A palletiser's sliding plate is driven through a cross tube, and this stub forms the tube's driven end. From the machine's centre plane, the tube ends at 500 mm; it is 25 mm in diameter with a 17.5 mm seat bored 42 mm deep. A 6004 bearing (20 mm bore, inner ring 27 mm across) sits from 541.5 to 553.5 mm. A belt pulley is centred at 565 mm, and a gearmotor's hollow shaft, 20 mm in bore, spans 610 to 699 mm. Both are driven by keys 6 mm wide. The gearmotor gives 40 N m, half of which goes on through the tube. On its way the stub passes a slot 24 mm high in a rail. Sixty a year are needed, for dry halls.

The stub has to run true with the tube, and a butt weld alone would not ensure that. Its inner end is therefore a spigot 40 mm long, turned 0.04 mm over the 17.5 mm seat. It is pressed in first and welded afterwards. S355 suits the weld.

From 500 to 541.5 mm the stub keeps the tube's 25 mm. That gives the weld a level joint and the bearing a shoulder, which stays below the ring's 27 mm. The bearing's seat is 20.012 mm for a press fit. Beyond it the shaft drops to 19.98 mm, so bearing, pulley and gearmotor slide on from the end, and it clears the rail's slot by 2 mm.

Two keyways 3.5 mm deep are milled after turning, 20 mm long at the pulley and 32 mm at the gearmotor, which passes all the torque. Torsion at 40 N m is 25 MPa on the full 20 mm section. Both ends are chamfered 1 mm.

CAD program (CadQuery, mm):

```python
"""Far drive shaft."""

import cadquery as cq

NEAR, FAR = -1, 1  # the machine's two sides, with this stub on the far one; a Y size counts outward from the centre plane
HUB_KEY_L = 32
BELT_Y = 565
DRIVE_D, DRIVE_Y, KEY_20 = 20, {NEAR: 579, FAR: 700}, (6, 6, 3.5)
DRIVE_TUBE_D = 25
DRIVE_TUBE_Y = 500
DRIVE_SEAT, DRIVE_SPIGOT_L, DRIVE_PRESS = 17.5, 40, 0.04  # the stubs are pressed into bored seats, so they run true once welded
BLOCK_Y = 535.5
BLOCK_T = 18
BEARING = (20, 27, 42, 12)
BEARING_Y = BLOCK_Y + BLOCK_T - BEARING[3]
WORM_Y = 613
WORM_W = 72
PULLEY_KEY_L, WORM_KEY_Y = 20, WORM_Y + WORM_W / 2
DRIVE_KEYS = [(BELT_Y, PULLEY_KEY_L), (WORM_KEY_Y, HUB_KEY_L)]
SPIGOT_PLAY = 0.02
RACE_OVERSIZE = 0.012


def keyways(keys, size, d):
    """Closed keyways on the +x side of a shaft along y."""
    slots = cq.Workplane("YZ", origin=(d / 2 - size[2], 0, 0))
    for y, length in keys:
        slots = slots.moveTo(y, 0).slot2D(length, size[0])
    return slots.extrude(d / 2 + size[2])


end = DRIVE_Y[FAR]
keys = DRIVE_KEYS

part = (
    cq.Workplane("XZ", origin=(0, DRIVE_TUBE_Y - DRIVE_SPIGOT_L, 0))
    .circle((DRIVE_SEAT + DRIVE_PRESS) / 2)
    .extrude(-DRIVE_SPIGOT_L)
    .faces(">Y")
    .workplane()
    .circle(DRIVE_TUBE_D / 2)
    .extrude(BEARING_Y - DRIVE_TUBE_Y)
    .faces(">Y")
    .workplane()
    .circle((DRIVE_D + RACE_OVERSIZE) / 2)
    .extrude(BEARING[3])
    .faces(">Y")
    .workplane()
    .circle((DRIVE_D - SPIGOT_PLAY) / 2)
    .extrude(end - BEARING_Y - BEARING[3])
    .faces("<Y or >Y")
    .edges()
    .chamfer(1)
)

result = part.cut(keyways(keys, KEY_20, DRIVE_D))
```
